This piece is the base of a free-standing table tennis ball launcher. It holds at least 100 balls of 40 mm (0.3 kg) and lets them roll to a feeder at its rear. Take the table under the ball channel as origin, with y to the rear. The feeder's column has a foot 148 mm wide from y = 0 to 24, with a bowl 123 mm across centred 82 mm up in its front face. The gear case and motor behind it reach y = 61 within x = ±60. The column's wings, at y = 21.5 to 24, reach x = ±100 from z = 128 to 179 and keep the balls in front of them. Through them two M4 thumb screws run rearward at x = ±81, z = 168; the column's pads end at y = 25.8 and the shanks at y = 33.5. People lift the machine by the column, so the filled base must hang from these screws even when they are loose. It stands on four push-in rubber feet with 8 mm stems, within 360 x 320 mm. The yearly need is 20,000.

The piece must store, funnel and carry, so I make it a double-walled ABS moulding: a bin inside, a skirt outside, joined by an 11 mm rim. Walls are 2.5 mm. The skirt leans 1.5° and the bin's front and sides 2°, so the core between them draws out downward.

With the rim at 180 mm the bin holds about 6.6 L, or some 114 balls at 58% packing. The floor falls at 28° from the sides and 21° from the front, to z = 20, just under the bowl's lower edge. A bay behind takes the gear case.

Each screw enters through a slot in the inner wall that is open at the top, so the mould needs no slide there. An open slot can't carry weight. Behind it, in front of the nut's pocket, a bridge therefore passes over the screw, and the base hangs on that. Draft on both sides thins it from 1.4 mm just over the screw to 1.2 mm at the rim. The core forms it from below, with faces leaning 3° to shut off cleanly.

The model, in CadQuery:

```python
"""Hopper."""

import math
import cadquery as cq

WALL = 2.5
DRAFT = 0.6
M4_CLEAR = 4.4
M4_NUT = 7
HOPPER_HALF, HOPPER_FRONT, HOPPER_BACK, RIM_Z, RIM = 158, -203, 37, 180, 11
BAY_HALF, BAY_BACK, BAY_RIM = 75, 75, 10
SKIRT_DRAFT, BIN_DRAFT, SKIRT_Z = 1.5, 2, 0.8
ARCH_HIGH, ARCH_SLANT, FOOT_WIDE = 14, 12, 39
FUNNEL_Z, SUMP_Z, SUMP_HALF, WELL_Z = 90, 20, 14, 8  # the funnel runs flush into the feeder's bowl
LEGS = [(x, y) for x in (-130, 130) for y in (-175, 10)]
FOOT_STEM, FOOT_HIGH = 8, 1.5
HANGERS = [(-81, 168), (81, 168)]                   # thumb screws that hold the column's wings
BRIDGE_Y, BRIDGE, SHUT_OFF = 28.6, 1.5, 3           # a bridge over each of them: its front, its thickness before draft, the lean of the core under it
BASE_HALF = 74


def front(y):
    """Workplane (x, z) at y, facing the player."""
    return cq.Workplane("XZ", origin=(0, y, 0))


def side(x):
    """Workplane (y, z) at x, facing right."""
    return cq.Workplane("YZ", origin=(x, 0, 0))


def tan(angle):
    return math.tan(math.radians(angle))


def block(x0, x1, y0, y1, z, length, draft, r=0):
    """A rectangle drawn up (or down) from z, narrowing by the draft (or widening)."""
    if draft < 0:  # start from the wide end
        by = abs(length) * tan(-draft)
        x0, x1, y0, y1 = x0 - by, x1 + by, y0 - by, y1 + by
        r = r + by if r else 0
        z, length, draft = z + length, -length, -draft
    outline = cq.Sketch().rect(x1 - x0, y1 - y0)
    if r:
        outline = outline.vertices().fillet(r)
    return (
        cq.Workplane("XY", origin=((x0 + x1) / 2, (y0 + y1) / 2, z))
        .placeSketch(outline)
        .extrude(length, taper=draft)
    )


def stem(x, y, d, draft):
    """A round stem on a foot, narrowing upwards by the draft (or widening)."""
    cone = cq.Solid.makeCone(d / 2, d / 2 - FUNNEL_Z * tan(draft), FUNNEL_Z, cq.Vector(x, y, FOOT_HIGH))
    return cq.Workplane(obj=cone)


def hopper_outside(inset=0, down_to=SKIRT_Z):
    by = inset * tan(SKIRT_DRAFT)
    half, bay, r = HOPPER_HALF - inset + by, BAY_HALF - inset + by, 4 - inset + by
    top, length = RIM_Z - inset, down_to - RIM_Z + inset
    body = block(-half, half, HOPPER_FRONT + inset - by, HOPPER_BACK - inset + by, top, length, -SKIRT_DRAFT, r)
    return body.union(block(-bay, bay, -by, BAY_BACK - inset + by, top, length, -SKIRT_DRAFT, r))


def hopper_arches():
    def arch(plane, a, b):
        a, b = a + FOOT_WIDE, b - FOOT_WIDE
        points = [(a, 0), (b, 0), (b - ARCH_SLANT, ARCH_HIGH), (a + ARCH_SLANT, ARCH_HIGH)]
        return plane.polyline(points).close().extrude(600)

    spread = RIM_Z * tan(SKIRT_DRAFT)
    return [
        arch(front(300), -HOPPER_HALF - spread, HOPPER_HALF + spread).faces(">Z").edges("|Y").fillet(8),
        arch(side(-300), HOPPER_FRONT - spread, HOPPER_BACK + spread).faces(">Z").edges("|X").fillet(8),
    ]


def hopper_bin(by=0):
    """The room for the balls: a funnel, the well in which the column stands, and the bay for its gear case."""
    top = RIM_Z + 10

    def wall(at_rim, draft, z):
        return (at_rim - (RIM_Z - z) * tan(draft), z)

    def both(*right):
        return [*right, *[(-x, z) for x, z in right[::-1]]]

    def prism(plane, points):
        outline = plane.polyline(points).close()
        if by:
            outline = outline.offset2D(by, "intersection")
        return outline.extrude(600)

    half, near, back = HOPPER_HALF - RIM, HOPPER_FRONT + RIM, HOPPER_BACK - RIM
    rooms = [
        (both((SUMP_HALF, SUMP_Z), wall(half, BIN_DRAFT, FUNNEL_Z), wall(half, BIN_DRAFT, top)),
         [(-4, SUMP_Z), (0, SUMP_Z), wall(back, DRAFT, FUNNEL_Z), wall(back, DRAFT, top),
          wall(near, -BIN_DRAFT, top), wall(near, -BIN_DRAFT, FUNNEL_Z)]),
        (both(wall(BASE_HALF + 3, DRAFT, WELL_Z), wall(BASE_HALF + 3, DRAFT, top)),
         [wall(-2.5, -DRAFT, WELL_Z), wall(back, DRAFT, WELL_Z), wall(back, DRAFT, top), wall(-2.5, -DRAFT, top)]),
        (both(wall(BAY_HALF - BAY_RIM, DRAFT, WELL_Z), wall(BAY_HALF - BAY_RIM, DRAFT, top)),
         [(10, WELL_Z), wall(BAY_BACK - BAY_RIM, DRAFT, WELL_Z), wall(BAY_BACK - BAY_RIM, DRAFT, top), (10, top)]),
    ]
    funnel, well, bay = [prism(front(300), across).intersect(prism(side(-300), along)) for across, along in rooms]
    return funnel.union(well).union(bay)


def hopper_nut_pockets():
    """A nut drops into the rim behind each hanger; its screw passes a slot in the inner wall."""
    back, deep = HOPPER_BACK - RIM, M4_NUT / 2 / math.cos(math.radians(30))
    pockets = []
    for x, z in HANGERS:
        pockets.append(block(x - M4_NUT / 2 - 0.1, x + M4_NUT / 2 + 0.1, BRIDGE_Y + BRIDGE + 0.04, HOPPER_BACK - WALL, z - deep, 30, -DRAFT))
        slot = front(back - 1).center(x, z + 15).slot2D(30 + M4_CLEAR, M4_CLEAR, 90).extrude(-WALL - 2)
        pockets.append(slot.intersect(block(x - M4_NUT, x + M4_NUT, 0, BRIDGE_Y, z - deep, 30, -DRAFT)))
    return pockets


def hopper_bridge_arches():
    """Between slot and nut the screw passes under a bridge, cored from below, by which the hopper hangs when the robot is carried."""
    r, down = M4_CLEAR / 2, 7
    foot = r + down * tan(SHUT_OFF)
    arches = []
    for x, z in HANGERS:
        arch = (
            front(0)
            .moveTo(x - foot, z - down)
            .lineTo(x + foot, z - down)
            .lineTo(x + r, z)
            .threePointArc((x, z + r), (x - r, z))
            .close()
            .extrude(-HOPPER_BACK)
        )
        span = block(x - M4_NUT, x + M4_NUT, BRIDGE_Y, BRIDGE_Y + BRIDGE, z + r + 0.1, -2 * down, -SHUT_OFF)
        arches.append(arch.intersect(span).cut(hopper_bin(WALL)))
    return arches


bin_outside = hopper_bin(WALL)

hopper = hopper_outside().faces(">Z").edges().fillet(1.5)
hopper = hopper.cut(hopper_outside(WALL, -5))
for arch in hopper_arches():
    hopper = hopper.cut(arch)
hopper = hopper.union(bin_outside.intersect(cq.Workplane("XY").rect(600, 600).extrude(RIM_Z - 1)))
for x, z in HANGERS:
    hopper = hopper.union(block(x - 5.8, x + 5.8, HOPPER_BACK - RIM + 1, HOPPER_BACK - 1, RIM_Z - 1, z - RIM_Z - 5, DRAFT))
for x, y in LEGS:
    hopper = hopper.union(stem(x, y, FOOT_STEM + 3.6, -DRAFT))
    hopper = hopper.cut(stem(x, y, FOOT_STEM, DRAFT).cut(bin_outside))
hopper = hopper.cut(hopper_bin())
for pocket in hopper_nut_pockets() + hopper_bridge_arches():
    hopper = hopper.cut(pocket)

result = hopper
```
